On a shaker's crank, this mass balances part of the orbiting load, and a lock holds the crank by it. Millimetres from the crank's axis, seen from above: y away from the crank pin, heights below the pulley's underside.

- Balance: 23 kg mm along y. Screws and flag supply 0.5 of it.
- It hangs under the pulley, which has 5.5 mm holes at (±12, 51).
- Room: a fixed bearing support ends at radius 22, the resting lock plunger begins at 80.5. The base plate is 30.5 down.
- A 1 mm index flag with M3 screws at (8.7, 56) and (-8.7, 46) goes underneath; allow 4 mm for it.
- The lock's 4 mm plunger comes in along y, 18.5 down, with 6 mm of stroke. It must find its place after a rough stop, and hold the table, on a 5 mm crank, within 1 mm.
- 500 rpm; 2,000 a year.

The balance has to fit between the bearing support and the plunger, so density decides the material. A steel disc 55 mm across and 24 mm high weighs 0.44 kg. At 51 mm from the axis it gives 22.5 kg mm, and screws and flag make up the rest. In aluminium the same disc would give a third of that.

It is turned from bar, then drilled and tapped. It passes the support by 1.5 mm and the drawn-back plunger by 2 mm, and leaves 6.5 mm above the base plate for the flag.

Two blind M5 threads on top take the pulley's screws, against a pull of 62 N at 500 rpm. Two M3 threads underneath hold the flag.

The plunger enters by 4 mm. Its hole is 5 mm wide and opens to 7 mm at the mouth, so it catches even when the crank stops slightly off. Half a millimetre of play at a radius of 75 mm becomes 0.5 x 5 / 75 = 0.03 mm at the table.

The model, in CadQuery:

```python
"""Counterweight.

The origin is the middle of the disc's underside: 51 mm along y from the crank's axis, 24 mm below the pulley's underside.
BOTTOM, DECK and PULLEY_Z are heights above the bench.
"""

import cadquery as cq

BOTTOM = 16
BASE_T = 4
DECK = BOTTOM + BASE_T
PULLEY_Z = 50.5
WEIGHT_D = 55
WEIGHT_H = 24
WEIGHT_SCREWS = [(-12, 0), (12, 0)]
FLAG_ANGLE = 30
FLAG_SCREWS = [(-10, 0), (10, 0)]
LOCK_H = 12
LOCK_BORE = 5


def blind_thread(d, tapped, drilled):
    """The room of a blind tapped hole, from z = 0 down."""
    core = {2.5: 2.05, 3: 2.5, 4: 3.3, 5: 4.2}[d] / 2
    return (
        cq.Workplane("XZ")
        .polyline([(0, 0), (0, -drilled - 0.6 * core), (core, -drilled), (core, -tapped), (d / 2, -tapped), (d / 2, 0)])
        .close()
        .revolve(360, (0, 0, 0), (0, 1, 0))
    )


LOCK_HOLE = cq.Workplane("ZX", origin=(0, WEIGHT_D / 2, DECK + LOCK_H - PULLEY_Z + WEIGHT_H))

weight = cq.Workplane("XY").circle(WEIGHT_D / 2).extrude(WEIGHT_H)
for x, y in WEIGHT_SCREWS:
    weight = weight.cut(blind_thread(5, 10, 13).translate((x, y, WEIGHT_H)))
for x, y in FLAG_SCREWS:
    weight = weight.cut(
        blind_thread(3, 6.5, 8.5)
        .translate((x, y, 0))
        .rotate((0, 0, 0), (1, 0, 0), 180)
        .rotate((0, 0, 0), (0, 0, 1), FLAG_ANGLE)
    )
# takes the lock's plunger
weight = weight.copyWorkplane(LOCK_HOLE).pushPoints([(0, 0)]).cskHole(LOCK_BORE, 7, 90, depth=7)

result = weight
```
